Motor leads, 1.9 mm thick, lie loose in the space behind a stator, next to a rotor tube of 57 mm that turns at 3,350 rpm. Keep them off it.

The part is carried by an aluminium bearing block with a 74.4 bore, 20.5 deep. With the mouth of that bore as datum, the stator's resin face is 29 mm ahead. The leads run outside your part, in a housing bored 96, and need about 10 mm of radial room. A threaded ring of 70 outside, deeper in the block, must be able to pass through the part.

The leads carry 230 V class motor current and may rub on it. It gets up to 100 °C, with no load beyond the leads' own push. 600 a year.

A plain tube is enough, so I saw it from stock glass-epoxy tube and glue it in. The material insulates, so a chafed lead finds no earth there, and it stands 100 °C.

The sizes come from both sides. The 70 ring has to pass, so the bore is 71. With a 1.5 wall the outside is 74, which leaves 0.2 a side for glue in the seat and 11 mm for the leads in the 96 housing. The rotor tube turns 7 mm inside it.

At 48 long, 20 mm sits in the block and 28 mm reaches forward. That ends 1 mm short of the resin, so the tube never bears on the stator, and the gap is narrower than a motor lead.

The part in CadQuery (millimetres):

```python
"""Lead shield. z = 0 is its front end, 28 mm ahead of the bore's mouth; z points into the block."""

import cadquery as cq

SHIELD_D = 74
SHIELD_WALL = 1.5
SHIELD_L = 48

outer = SHIELD_D
inner = SHIELD_D - 2 * SHIELD_WALL
length = SHIELD_L

result = cq.Workplane("XY").circle(outer / 2).circle(inner / 2).extrude(length)
```
